A robot's elbow housing has a side window, 110 mm long and 86 mm high with 14 mm corners, through which a fitter reaches a small motor's leads. It needs a removable lid. From the window's centre, six M4 threads lie in the flat face round it: at −62, 0 and 62 mm along, each 51 mm above and below. The flat face is free for at least 80 mm along and 65 mm up and down. No load acts beyond a knock or a leaning hand, but dust and oil mist should stay out, and the lid rides on a moving arm. Sixty robots are built a year.

A flat lid on a flat face needs no bends or tooling, so it is laser cut. I take 2 mm 5052 aluminium, because the lid's weight is carried by the arm: 144 × 120 × 2 mm comes to about 93 g, where steel would be near 270 g. It is tumbled, since hands meet its edges, and painted.

The outline overlaps the window by 17 mm all round. That gives the screws a proper land: their centres are 10 mm from the end edges and 9 mm from the long ones. Holes of 4.5 mm take up the scatter of the threads.

The middle pair of screws halves the free length of the long edges, from 124 to 62 mm, so that the thin sheet lies close. Metal on metal would still keep out only coarse dust and drips: the short edges are free for 102 mm between screws, and oil mist and fine dust would creep in there. So the lid is fitted on a 2 mm bead of soft, removable flange sealant, laid all round the window between its edge and the screws. The strip for it is 62 − 55 − 2.25 = 4.75 mm wide at the ends and 51 − 43 − 2.25 = 5.75 mm along the sides. The bead stands far higher than the few tenths by which a free edge may gape, so it closes the joint all round, and no gasket need be cut. The price is that the fitter must clean both faces and lay it afresh each time the lid has been off.

The part in CadQuery (millimetres):

```python
"""Elbow cover."""

import cadquery as cq

CLEARANCE = {3: 3.4, 4: 4.5, 5: 5.5, 6: 6.6, 8: 9, 10: 11}

ELBOW_WINDOW, COVER_MARGIN, COVER_THICK = (-20, 90, 148, 234, 14), 17, 2
COVER_BOLTS = [(x, y) for x in (-62, 0, 62) for y in (-51, 51)]  # inside them, a 2 mm bead of flange sealant runs round the window

x0, x1, z0, z1, _ = ELBOW_WINDOW

result = (
    cq.Workplane("XY")
    .rect(x1 - x0 + 2 * COVER_MARGIN, z1 - z0 + 2 * COVER_MARGIN)
    .extrude(COVER_THICK)
    .edges("|Z")
    .fillet(8)
    .faces(">Z")
    .workplane(origin=(0, 0, COVER_THICK))
    .pushPoints(COVER_BOLTS)
    .hole(CLEARANCE[4])
)
```
